From the table's centre and the slide's underside, this moving part sits on four guide blocks, 34 mm wide, at x ±41, y ±40, with tops at height 50 and M4 threads 26 mm square, and carries a plate at height 82 on M6 screws at x ±61, y ±32 and ±64, with 6 mm dowels at y 0. It passes round a fixed cover, 107 mm wide outside and 102 inside, with edges at height 62 and the underside of its roof no lower than 68, and over walls 49.5 high. A ball nut at height 41 on a 16 mm screw, with body 28 × 47, flange 48 × 40 × 10, six M5 on a 38 circle and an oil hole in the flange seat, drives 88 kg with 2,160 N; its axis may be 0.15 mm off the guides, greasing is from the right, a flag needs two M3 threads on the left, and 300 are made yearly. At each end of its travel two 16 mm bumpers at height 58 stop it, the pair with 4.3 kN, or 6.9 kN if the drive goes on pushing: at x ±27.5 on the end with the nut's flange, at x ±18 on the other.

The cover dictates the section: a bridge under it, and a wing up each side. I keep 1.5 mm to the cover's sides and lower edges and at least 2 mm under its roof. The bridge top is then at 66 mm and the gutters under the cover's edges at 60.5, which leaves 10.5 mm of metal there, and 6 mm under the heads of the block screws. The part is milled from 6061 plate and anodised; a casting die would not pay at 300 a year.

A 4 mm keel bears on the left blocks and clears the right ones by 0.3 mm, so only one row sets the line. The nut's boss hangs between the rows. Its 28.5 mm bore lets the nut float 0.25 mm each way, enough for the 0.15 mm error, until its screws are tightened. Behind the boss the bridge is cut open 42 mm wide for the flange.

Two crossing drilled holes lead grease from an M6 port on the right wing to the nut's oil hole, where a shallow seat takes an O-ring.

CAD program (build123d, mm):

```python
"""Carriage."""

import math
from build123d import *

TAP_DRILL = {3: 2.5, 4: 3.3, 5: 4.2, 6: 5}
CLEAR = {2.5: 2.9, 3: 3.4, 4: 4.5, 5: 5.5, 6: 6.6}
SINK = {2.5: 5, 3: 6, 4: 7.5, 5: 9.5, 6: 11}
UNDER_TAP = 2  # drilled hole below a blind thread
UNDER_REAM = 0.5
REAM_STOCK = 0.2
DOWEL_TIGHT = 0.02  # a pressed m6 dowel's hole is reamed so much under size; the part that lifts off it has H7
LEAD_IN = 0.5


def mirrored(points):
    """The points on the left, then on the right."""
    return [(side * x, v) for side in (-1, 1) for x, v in points]


def spaced(middle, pitch, count):
    return [middle + pitch * (k - (count - 1) / 2) for k in range(count)]


def on_circle(d, angles, height=0):
    return [(d / 2 * math.cos(math.radians(a)), height + d / 2 * math.sin(math.radians(a))) for a in angles]


BODY_W = 135
COVER_W = 107
AXIS_Z = 41
DOWEL_D = 6
DOWEL_IN = 8
RAIL_X, RAIL_Z = 41, 22
BLOCK_W = 34
BLOCK_H = 28
BLOCK_HOLES = mirrored([(13, -13), (13, 13)])
BLOCK_ROW = 40
BLOCKS = mirrored([(RAIL_X, -BLOCK_ROW), (RAIL_X, BLOCK_ROW)])
COVER_T, SKIRT_Z = 2.5, 62
NUT_D = 28
NUT_L = 47
NUT_CIRCLE = 38
NUT_HOLES = on_circle(NUT_CIRCLE, (45, 90, 135, 225, 270, 315))
OIL_ANGLE = 67.5
CARRIAGE_L, WING_TOP, WING_UNDER = 144, 82, 52
SADDLE_Z = RAIL_Z + BLOCK_H
SADDLE_X = RAIL_X + BLOCK_W / 2
COVER_PLAY = 1.5
WING_IN = COVER_W / 2 + COVER_PLAY
BRIDGE_X = COVER_W / 2 - COVER_T - COVER_PLAY
BRIDGE_TOP, GUTTER_Z = 66, SKIRT_Z - COVER_PLAY
KEEL_X, KEEL_Z, KEEL_FLOAT = RAIL_X - BLOCK_W / 2, 46, 0.3  # the left blocks are the datum, the right ones float
BOSS_W, BOSS_Z, CHANNEL_W, CHANNEL_Z, CHANNEL_END, PASSAGE_L = 42, 16, 20, 52, 2, 62
NUT_Y, NUT_BORE_L, NUT_THREAD = 50, NUT_L + 1, 12  # so placed, the nut stays over 10 mm inside the ball screw's thread at both ends of travel
NUT_BORE = NUT_D + 0.5  # the nut floats 0.25 each way, as its screws do in the flange, and is tightened where the screw holds it
BLOCK_SCREWS = [(x + u, y + v) for x, y in BLOCKS for u, v in BLOCK_HOLES]
BLOCK_SCREW_Z = SADDLE_Z + 6
WING_ROW, WING_THREAD = 61, 11
WING_SCREWS = mirrored([(WING_ROW, y) for y in spaced(0, 32, 5) if y])
WING_DOWELS = mirrored([(WING_ROW, 0)])
GREASE_PORT = (18, 57)
PORT_THREAD = 7.5
PORT_DEEP = 60
WAY_D, WAY_DEEP = 4, NUT_Y - GREASE_PORT[0]
OIL_HOLE = on_circle(NUT_CIRCLE, [OIL_ANGLE])
ORING_SEAT_D = 6.4
ORING_SEAT_DEEP = 0.8
FLAG_Y = -2
FLAG_HOLES, FLAG_THREAD = mirrored([(9, 66)]), 7.5
DOWN = (Align.CENTER, Align.CENTER, Align.MAX)


def on_top(points, z, y=0):
    return [Pos(u, y + v, z) for u, v in points]


def on_rear(points, y, z=0):
    return [Pos(u, y, z + v) * Rot(X=-90) for u, v in points]


def on_left(points, x, y=0, z=0):
    return [Pos(x, y + u, z + v) * Rot(Y=-90) for u, v in points]


def on_right(points, x):
    return [Pos(x, u, v) * Rot(Y=90) for u, v in points]


def across(y):
    """The plane of a cross-section at y; its normal points to -y."""
    return Plane.XZ.offset(-y)


CENTRE = [(0, 0)]


def drilled(d, depth):
    Cylinder(d / 2, depth, align=DOWN, mode=Mode.SUBTRACT)


def bored(d, depth):
    drilled(d, depth)
    Cone(d / 2, d / 2 + LEAD_IN, LEAD_IN, align=DOWN, mode=Mode.SUBTRACT)


def reamed(d, depth):
    bored(d, depth)
    drilled(round(d - REAM_STOCK, 1), depth + UNDER_REAM)


def tapped(size, depth):
    drilled(size, depth)
    drilled(TAP_DRILL[size], depth + UNDER_TAP)


def counterbored(size, sink, depth):
    drilled(SINK[size], sink)
    drilled(CLEAR[size], depth)


def outline(corners):
    """A face through corners (u, v) or (u, v, radius)."""
    with BuildSketch() as sketch:
        with BuildLine():
            Polyline(*[corner[:2] for corner in corners], close=True)
        make_face()
        for u, v, radius in (corner for corner in corners if len(corner) == 3):
            fillet(sketch.vertices().sort_by_distance((u, v, 0))[0], radius)
    return sketch.sketch


def both_halves(corners):
    return [*corners, *[(-u, *rest) for u, *rest in reversed(corners)]]


half = [(KEEL_X, KEEL_Z), (KEEL_X, SADDLE_Z), (SADDLE_X, SADDLE_Z),
        (SADDLE_X, WING_UNDER), (BODY_W / 2, WING_UNDER), (BODY_W / 2, WING_TOP), (WING_IN, WING_TOP),
        (WING_IN, GUTTER_Z), (BRIDGE_X, GUTTER_Z), (BRIDGE_X, BRIDGE_TOP)]
corners = [(x - KEEL_FLOAT if x == KEEL_X else x, z) for x, z in both_halves(half)]
with BuildPart() as carriage:
    with BuildSketch(across(0)):
        add(outline(corners))
    extrude(amount=CARRIAGE_L / 2, both=True)
    with BuildSketch(Plane.XY.offset(KEEL_Z)):  # channel over the screw
        with Locations((0, NUT_Y - NUT_L - CARRIAGE_L / 2)):
            SlotOverall(CARRIAGE_L - 2 * CHANNEL_END, CHANNEL_W, rotation=90)
    extrude(amount=CHANNEL_Z - KEEL_Z, mode=Mode.SUBTRACT)
    with Locations((0, NUT_Y, BOSS_Z)):
        Box(BOSS_W, NUT_L, CHANNEL_Z - BOSS_Z, align=(Align.CENTER, Align.MAX, Align.MIN))  # the nut's boss
        Box(BOSS_W, CARRIAGE_L, WING_TOP, align=(Align.CENTER, Align.MIN, Align.MIN), mode=Mode.SUBTRACT)  # room for its flange
    with Locations(on_rear(CENTRE, NUT_Y, AXIS_Z)):
        bored(NUT_BORE, NUT_BORE_L)
        drilled(CHANNEL_W, PASSAGE_L)
    with Locations(on_rear(NUT_HOLES, NUT_Y, AXIS_Z)):
        tapped(5, NUT_THREAD)
    with Locations(on_rear(OIL_HOLE, NUT_Y, AXIS_Z)):
        drilled(ORING_SEAT_D, ORING_SEAT_DEEP)
        drilled(WAY_D, WAY_DEEP)
    with Locations(on_right([GREASE_PORT], BODY_W / 2)):
        drilled(6, PORT_THREAD)
        drilled(TAP_DRILL[6], PORT_DEEP)
    with Locations(on_top(BLOCK_SCREWS, WING_TOP)):
        counterbored(4, WING_TOP - BLOCK_SCREW_Z, WING_TOP - SADDLE_Z)
    with Locations(on_top(WING_SCREWS, WING_TOP)):
        tapped(6, WING_THREAD)
    with Locations(on_top(WING_DOWELS, WING_TOP)):
        reamed(DOWEL_D - DOWEL_TIGHT, DOWEL_IN)
    with Locations(on_left(FLAG_HOLES, -BODY_W / 2, FLAG_Y)):
        tapped(3, FLAG_THREAD)

result = carriage.part
```
